The gantry of a wafer stage turns on slender flexures when one of its two motors leads, and a stop on each side must end that turn at 3.3 mrad before a flexure is overbent. It sits in an aluminium end plate, 12 mm thick, on the gantry; 2 mm behind the plate is the end of a guide bar with a hole 10 mm across and 12 mm deep, 303 mm from the flexure, and the bar is already in place when the stop is fitted from the front. If one motor pushes alone with 1350 N, 0.81 m off centre, each stop takes 1350 x 0.81 / (2 x 0.30) = 1.8 kN sideways at rest. Before that it is struck: over 3.3 mrad the motor gives the gantry 1350 x 0.81 x 0.0033 = 3.6 J, or 1.8 J a stop. The bar reaches the stop by an aluminium arm 198 mm long, 33 mm wide and 26 mm high. Two stops a stage make 24 a year.

At 303 mm from the flexure, 3.3 mrad is 1 mm of sideways travel, so a pin of 8 mm stands in the 10 mm hole and touches nothing in normal running. It reaches 8 mm into the hole and stays 4 mm off its bottom.

The pin meets the hole first at its mouth, only 2 mm from the end plate, and the thread's 1 mm chamfer leaves it free for 3 mm. At rest it bends little: 1.8 kN x 3 mm / (π x 8³ / 32) = 107 MPa. The blow is worse. The bar's arm springs at 3 x 69 kN/mm² x (26 x 33³ / 12) mm⁴ / (198 mm)³ = 2.1 kN/mm, so 1.8 J brings 1.8 + √(1.8² + 2 x 2.1 x 1.8) = 5.1 kN, and 304 MPa in the pin if the load stays at the mouth. It doesn't: the arm has then sprung 5.1 / 2.1 = 2.4 mm, so its end leans 1.5 x 2.4 mm / 198 mm = 18 mrad and the gantry only 11, and the hole bears on the pin's end, 7 mm further in. That can bring 5.1 kN x 10 mm / (π x 8³ / 32) = 1015 MPa.

Nor does the turn end at 3.3 mrad. The blow springs the arm by 5.1 / 2.1 = 2.4 mm after the pin has met the hole, so the gantry turns on to (1 + 2.4) mm / 303 mm = 11 mrad or more, and the need is missed. A harder pin doesn't cure that, so a change is asked of the guide bars' designer. Play and spring together may take only 1 mm: with a hole of 8.4 mm, which leaves 0.2 mm of play, each bar must spring at 2 x 1.8 kN x 1 mm / (0.8 mm)² = 5.6 kN/mm or more at the stop. The need stays missed until the bars have both and the end plate is pinned. The pin suits them as it is: at that stiffness the blow brings 5.6 x 0.8 = 4.5 kN, less than now. The end plate can be shifted 0.3 mm each way in its screw holes, which centres the pin in the smaller play. But its three M6 screws hold it by friction with only about 3 x 6 kN x 0.15 = 2.7 kN, so the blow would shift it too, and add up to 0.3 mm to the play. Its designer is therefore asked for two 6 mm dowels, which pin the plate to the gantry once it is centred.

It has to enter after bar and plate are in place, so pin, M10 thread and head are one screw that goes in from the front. A 3 mm relief behind the thread lets the head pull up flat, and a collar 28 mm across spreads its pressure on the aluminium. The hexagon takes a 24 mm spanner.

Brass turns cleanly and doesn't seize in an aluminium thread. But brass bar of this size can yield at about 150 MPa, a seventh of what the blow can bring, so a brass pin may bend the first time it is struck. The stop is therefore made of stainless steel 17-4PH, hardened to H1025, which yields at about 1000 MPa. The worst blow just reaches that, but only at the pin's skin; a round pin gives way right through at 1.7 times as much, so this one stays straight but for a trace. It doesn't rust, so it needs no coat, but its thread needs anti-seize paste. Only the hexagon is milled.

The model, in CadQuery:

```python
"""Yaw stop, of stainless steel 17-4PH hardened to H1025. Its pin stands with play in the guide bar's end, and guards the flexure."""

import math

import cadquery as cq

END_PLATE_T = 12
STEM_NUT_AF = 24
COLLAR_D = 28
COLLAR_T = 4
YAW_STOP_D, YAW_STOP_T, YAW_PIN_D, YAW_PIN_L = 10, 12, 8, 10
METRIC = {3: (0.5, 3.4, 5.5, 6.5, 2.5), 4: (0.7, 4.5, 7, 8, 3), 5: (0.8, 5.5, 8.5, 10, 4), 6: (1, 6.6, 10, 11, 5),
          8: (1.25, 9, 13, 15, 6), 10: (1.5, 11, 16, 18, 8), 12: (1.75, 13.5, 18, 20, 10), 16: (2, 18, 24, 28, 14), 30: (3.5, 33, 45, 48, 22)}
LEAD_IN = 1


def hexagon(flats, height):
    """A hexagonal prism with corners on the x axis."""
    r = flats / math.sqrt(3)
    corners = [
        (r * math.cos(math.radians(a)), r * math.sin(math.radians(a)))
        for a in range(0, 360, 60)
    ]
    return cq.Workplane("XY").polyline(corners).close().extrude(height)


def collared_head(height):
    """A hexagon with chamfered corners on a round collar."""
    return (
        cq.Workplane("XY")
        .circle(COLLAR_D / 2)
        .extrude(height)
        .edges(">Z")
        .chamfer((COLLAR_D - STEM_NUT_AF + 1) / 2)
        .intersect(hexagon(STEM_NUT_AF, height))
        .union(cq.Workplane("XY").circle(COLLAR_D / 2).extrude(COLLAR_T))
    )


relief = 2 * METRIC[YAW_STOP_D][0]
thread = (
    cq.Workplane("XY", origin=(0, 0, -END_PLATE_T))
    .circle(YAW_STOP_D / 2)
    .extrude(END_PLATE_T - relief)
    .edges("<Z")
    .chamfer(LEAD_IN)
)
pin = (
    cq.Workplane("XY")
    .circle(YAW_PIN_D / 2)
    .extrude(-(END_PLATE_T + YAW_PIN_L))
    .edges("<Z")
    .chamfer(LEAD_IN)
)

result = thread.union(pin).union(collared_head(YAW_STOP_T))
```
